The back of a delivery robot's base is where it docks, charges and speaks. Axes: x right from centre, y rearward from the wheel axle, z up from the floor.

- A steel panel at y = 245 carries everything and can hold the cover at x = ±120, z = 112 and 236.
- On the panel: a contact block, 84 × 44 mm, centred at z = 122 and 21 mm proud; a charge socket and a key switch with 23 mm heads at x = ±20, z = 222; two 50 mm loudspeakers at x = ±88, z = 200.
- The outside follows the body: rear at y = 268, half width 228 mm at y = −60, narrowing rearward.
- The skirt ends at z = 72 below; the tower starts at z = 253.5.
- It meets the front cover at y = 48 at the top and, as that cover's edge leans 0.6°, at y = 46 at z = 73. The edge has a rebate from z = 73 to 190.
- Foam pads on the frame face outward at x = ±224, y = 100.
- Docking nudges it daily.

One moulding wraps the whole back and reaches forward along both sides. It is 3 mm ABS, injection moulded and painted. The tool opens rearward: the body narrows that way, and every opening and screw well points that way, so none of these is undercut. Only the thin tongues at the front edges widen toward their tips, by 0.1 mm, and the wings give that much as the part leaves the core.

Four wells sink through the cover to the steel panel, where M4 screws clamp it. Their 5.5 mm holes let the cover shift to even out its seams. The contact block has 1.5 mm of room all round, but its face, at y = 266, lies 2 mm inside the cover's outside, so a flat dock would push on the cover. The dock must reach in with a nose, at most 40 × 34 mm and at least 10 mm proud. That pushes on the block alone, with 23 mm of room to each side and 6 mm above and below.

The socket and switch sit in a pocket, 80 × 36 mm, close to the panel, within reach of plug and key. Five slots, 3.5 mm high, serve each loudspeaker.

The long side wings have no screws. They press on the foam pads by about 2 mm, and a thin tongue on each enters the front cover's rebate, which keeps the edges level.

CAD program (CadQuery, mm):

```python
"""Rear base cover."""

import math
import cadquery as cq

SIDES = (1, -1)  # right, left
CLEAR = {3: 3.4, 4: 4.5, 5: 5.5, 6: 6.6}
FAR = 320  # beyond every cover
WALL, SEAM, DRAFT = 3, 0.4, 0.6
TAIL = ((-272, 60, 269, 60, 229.5, -60, 2.95, 4.0),
        (-271.3, 120, 268.3, 120, 228.8, -60, 2.95, 4.0),
        (-271, 190, 267.6, 190, 228.1, -60, 2.95, 4.0),
        (-271, 270, 266.7, 270, 227, -60, 2.95, 4.0))
SKIRT_TOP = 72
SLOT_END = 45
SLOT_SEAT_Z = 246
SHELL_Z = 254
LAP = 6
LAP_GAP = 0.3
WING_LAP_TOP = 190
PANEL_Y = 245
CONTACT_Z = 122
CONTACT_BLOCK = (84, 44, 21)
SERVICE_X, SERVICE_Z, SPEAKER_X, SPEAKER_Z = 20, 222, 88, 200


def paired(spots):
    return [(s * x, *rest) for s in SIDES for x, *rest in spots]


def polar(radius, angle):
    return radius * math.cos(math.radians(angle)), radius * math.sin(math.radians(angle))


def lean(length, angle=DRAFT):
    return length * math.tan(math.radians(angle))


def rounded(width, depth, radius):
    return cq.Sketch().rect(width, depth).vertices().fillet(radius)


def ring(row, count=48):
    front, front_z, rear, rear_z, half, widest, full_front, full_rear = row
    points = []
    for k in range(count):
        c, s = polar(1, 360 * k / count)
        n, depth = (full_rear, rear - widest) if c > 0 else (full_front, widest - front)
        r = (abs(s) ** n + abs(c) ** n) ** (-1 / n)
        y = widest + depth * r * c
        points.append(cq.Vector(-half * r * s, y, front_z + (rear_z - front_z) * (y - front) / (rear - front)))
    return points


def loop(points):
    edge = cq.Edge.makeSpline(points, periodic=True, parameters=list(range(len(points) + 1)))
    return cq.Wire.assembleEdges([edge])


def eased(rows, steps=3):
    """Sections on a smooth curve that the rows steer."""
    rows = [[2 * a - b for a, b in zip(*rows[:2])], *rows, [2 * b - a for a, b in zip(*rows[-2:])]]
    spans = [(k, j / steps) for k in range(len(rows) - 2) for j in range(steps)]
    spots = [(0, 0.5), *[s for s in spans if 0.5 < sum(s) < len(rows) - 2.5], (len(rows) - 3, 0.5)]
    return [[((1 - t) ** 2 * (a + b) + t * t * (b + c)) / 2 + 2 * t * (1 - t) * b for a, b, c in zip(*rows[k:k + 3])] for k, t in spots]


def skin(rows, inset=0):
    """The solid inside a lofted skin, or that much further in."""
    grid, wires = [ring(r) for r in eased(rows)], []
    for i, points in enumerate(grid):
        square = cq.Vector(1, 0, 0).cross(points[0] - points[len(points) // 2])
        rises = [b - a for a, b in zip(grid[i - 1], grid[i + 1])] if 0 < i < len(grid) - 1 else [square] * len(points)
        runs = [points[(j + 1) % len(points)] - points[j - 1] for j in range(len(points))]
        moved = [p - run.cross(rise).normalized() * inset for p, run, rise in zip(points, runs, rises)]
        wires.append(loop(moved[9:] + moved[:9]))
    return cq.Workplane(obj=cq.Solid.makeLoft(wires))


TAIL_SCREWS = paired([(120, 236), (120, 112)])


def behind_slot(gap, bottom, top, rear=FAR):
    """The room behind the leaning slot end, between two heights."""
    low, high = [SLOT_END + WALL + gap + lean(z - SLOT_SEAT_Z) for z in (bottom, top)]
    return (
        cq.Workplane("YZ")
        .polyline([(low, bottom), (rear, bottom), (rear, top), (high, top)])
        .close()
        .extrude(FAR, both=True)
    )


def wing_lap():
    """The inner half of the rear base cover's wall goes on as a tongue, in a rebate of the front base cover."""
    tongue = behind_slot(1 - LAP, SKIRT_TOP + 1, WING_LAP_TOP, SLOT_END + 2 * WALL)
    return skin(TAIL, (WALL + LAP_GAP) / 2).intersect(tongue)


def tail_form(inset):
    floor_y, mouth_y = PANEL_Y + WALL + 0.5 - inset, 290 - inset
    floor, mouth = [rounded(80 + 2 * grow, 36 + 2 * grow, 10 + grow) for grow in (inset, inset + 5)]
    pocket = (
        cq.Workplane("XZ", origin=(0, floor_y, SERVICE_Z))
        .placeSketch(floor, mouth.moved(cq.Location(cq.Vector(0, 0, floor_y - mouth_y))))
        .loft(ruled=True)
    )
    form = skin(TAIL, inset).cut(pocket)
    # the room of each sunk screw seat
    radius, length = (10 + 1.4 * inset) / 2, 60
    for x, z in TAIL_SCREWS:
        under_head = cq.Vector(x, PANEL_Y + WALL - inset, z)
        form = form.cut(cq.Solid.makeCone(radius, radius + lean(length, 1.0), length, under_head, cq.Vector(0, 1, 0)))
    return form


part = (
    tail_form(0)
    .intersect(behind_slot(SEAM, SKIRT_TOP + 1, SHELL_Z - 1))
    .union(wing_lap())
    .cut(tail_form(WALL))
)

contact = (
    cq.Workplane("XZ", origin=(0, PANEL_Y, CONTACT_Z))
    .placeSketch(rounded(CONTACT_BLOCK[0] + 3, CONTACT_BLOCK[1] + 3, 7))
    .extrude(-40)
)
service = (
    cq.Workplane("XZ", origin=(0, PANEL_Y, 0))
    .pushPoints(paired([(SERVICE_X, SERVICE_Z)]))
    .circle(13)
    .extrude(-40)
)
speakers = (
    cq.Workplane("XZ", origin=(0, PANEL_Y, 0))
    .pushPoints(paired([(SPEAKER_X, SPEAKER_Z + 8 * k) for k in range(-2, 3)]))
    .slot2D(42, 3.5)
    .extrude(-40)
)
screws = (
    cq.Workplane("XZ", origin=(0, PANEL_Y + WALL + 4, 0))
    .pushPoints(TAIL_SCREWS)
    .circle(CLEAR[5] / 2)
    .extrude(8)
)

result = part.cut(contact).cut(service).cut(speakers).cut(screws)
```
